Oil feed in an air-line lubricator is set by hand, from shut to fully open in three turns, with a spindle that moves in a brass sleeve. Heights count from the edge of the sleeve's 1.2 mm jet: a 3.5 mm bore with an M4 × 0.5 thread from 0.8 to 4.5 mm, then a 4.7 mm well up to 6.9 mm, where a rim with a 3.7 mm opening is closed over the part after assembly. A 3.5 × 1.5 mm O-ring in a 5.9 mm gland follows from 8 to 9.6 mm, slipped on from above, then a 3.8 mm hole to 10.6 mm, and a plastic knob with a 3.16 mm bore, 7.2 mm deep, from 11.1 mm. Expect 0.1 N m from the fingers at either stop, 1.5 MPa of air at proof, VG32 oil and a need of 200,000 a year.

Fine control of drops calls for a slender point. Its sides slope 6°, so the first turn of 0.5 mm opens only about 0.19 mm² of the jet's 1.13 mm²; a 45° point would open most of it. The part is turned from C360 brass, which cuts cleanly at these small sizes and doesn't rust.

A 4.5 mm collar, 0.6 mm thick, sets the travel. Shut, it stands 1.5 mm below the rim, which is three turns. It also stands 0.3 mm above the well's floor, so a hard twist can widen the jet by only about 0.06 mm. Fingers at 0.1 N m push with about 0.1/(0.2 × 0.004) = 125 N, or 110 MPa where the point is 1.2 mm across, which this brass bears.

Above the collar the spindle is a plain 3.5 mm, long enough to stay under the O-ring over the whole travel, and squeezes it by 20%. The top is 3.2 mm: the O-ring slips over it freely, and the knob presses on with 0.04 mm of grip.

The model, in CadQuery:

```python
"""Needle, point down. Z = 0 lies 8.7 mm below the edge of the jet (JET_Z)."""

import math
import cadquery as cq

NEEDLE_THREAD = (4, 0.5)
DOME_H = 19.3
SLEEVE_FLOOR = 13.2
JET_D = 1.2
JET_Z = 8.7
SLEEVE_LIP = 15.6
NEEDLE_D, NEEDLE_COLLAR, NEEDLE_KNURL, NEEDLE_TOP, NEEDLE_TURNS = 3.5, 4.5, 3.2, 27, 3
NEEDLE_POINT, NEEDLE_CONE, NEEDLE_THREAD_Z, NEEDLE_RELIEF = 7.7, 6, 10.2, (3.3, 0.9)
NEEDLE_SHOULDER = SLEEVE_FLOOR + 0.3  # lands before the cone is forced far into the jet
NEEDLE_STEP = SLEEVE_LIP - NEEDLE_TURNS * NEEDLE_THREAD[1]
CAP_Z = 19.8


def tan(degrees):
    return math.tan(math.radians(degrees))


def spin(*corners):
    """Revolves an outline of (diameter, height) about the Z axis."""
    return (
        cq.Workplane("XZ")
        .polyline([(d / 2, z) for d, z in corners])
        .close()
        .revolve(360, (0, 0, 0), (0, 1, 0))
    )


def on_cone(z):
    """The needle's cone at this height; it shuts on the jet."""
    return JET_D + 2 * (z - JET_Z) * tan(NEEDLE_CONE), z


POINT_OUTLINE = [
    on_cone(NEEDLE_POINT),
    on_cone(NEEDLE_THREAD_Z),
    (NEEDLE_THREAD[0] - 0.7, NEEDLE_THREAD_Z),
    (NEEDLE_THREAD[0], NEEDLE_THREAD_Z + 0.35),
    (NEEDLE_THREAD[0], NEEDLE_SHOULDER - NEEDLE_RELIEF[1]),
]
RELIEF_OUTLINE = [
    (NEEDLE_RELIEF[0], NEEDLE_SHOULDER - NEEDLE_RELIEF[1]),
    (NEEDLE_RELIEF[0], NEEDLE_SHOULDER),
]
SPINDLE_OUTLINE = [
    (NEEDLE_COLLAR, NEEDLE_STEP),
    (NEEDLE_D, NEEDLE_STEP),
    (NEEDLE_D, DOME_H - 0.2),
    (NEEDLE_KNURL, CAP_Z - 0.1),
    (NEEDLE_KNURL, NEEDLE_TOP - 0.3),
    (NEEDLE_KNURL - 0.4, NEEDLE_TOP),
]

needle = spin(
    (0, NEEDLE_POINT),
    *POINT_OUTLINE,
    *RELIEF_OUTLINE,
    (NEEDLE_COLLAR, NEEDLE_SHOULDER),
    *SPINDLE_OUTLINE,
    (0, NEEDLE_TOP),
)

result = needle
```
